Behind a robot's charging contacts a cross member must hold the contact plate against the dock. It must also come out, because the electronics tray is drawn through the same gap. Datum: x from the centre plane, heights from the plate's middle.

- Side walls at x ±136. On their inner faces stand lugs 6 mm thick, with M5 threads facing the dock at x ±125, height 0.
- Nearer the dock, end posts narrow the way out to x ±133.
- The insulating contact plate, 164 mm wide, is held by M5 screws from the front at x ±64.
- Two live terminal posts, 14 mm in diameter, come through it at x 0, heights +20 and -20.
- A diode module sits on the rear, with M4 screws at x 32 and 108.
- The dock presses with 100 N.
- Dry indoor use; 300 a year.

The live posts set the height. A bar 16 mm tall passes between them with 5 mm of air to each. It is 264 mm long, so it passes the end posts with 1 mm at each end and lies between the walls with 4 mm.

I cut it by laser from 8 mm S235 and zinc-plate it. The thickness gives the M5 and M4 screws a full thread in the bar itself, so no loose nuts are needed behind the contacts.

Clearance holes at x ±125 lie outside the contact plate. Two screws from the front therefore release bar, plate and diode module together and open the way for the tray.

The dock's push reaches the bar through the plate's back, not through its screws. Taken at the middle, the worst place, it bends the bar with 50 × 125 = 6,250 N mm. That is 37 MPa, against a yield of 235 MPa, and the middle gives about 0.23 mm.

The part in CadQuery (millimetres):

```python
"""Charge bracket."""

import cadquery as cq

CHARGE_SCREW_X = 64
CHARGE_BRACKET_T = 8
CHARGE_LUG_X = 125
DIODE_X = 70
WEB_X = 136
LUG_TAB_L = 16
DIODE_EARS = [(-38, 0), (38, 0)]
CLEAR = {3: 3.4, 4: 4.5, 5: 5.5, 6: 6.6, 8: 9}  # ISO 273


def both(v):
    return -v, v


def ears(middles, offsets):
    return [(x + dx, y + dy) for x, y in middles for dx, dy in offsets]


result = (
    cq.Workplane("XY")
    .box(2 * WEB_X - 8, LUG_TAB_L, CHARGE_BRACKET_T, centered=(True, True, False))
    .edges("|Z")
    .fillet(3)
    .faces(">Z")
    .workplane(origin=(0, 0, CHARGE_BRACKET_T))
    .pushPoints([(x, 0) for x in both(CHARGE_LUG_X)])
    .hole(CLEAR[5])
    .pushPoints([(x, 0) for x in both(CHARGE_SCREW_X)])
    .hole(5)
    .pushPoints(ears([(DIODE_X, 0)], DIODE_EARS))
    .hole(4)
)
```
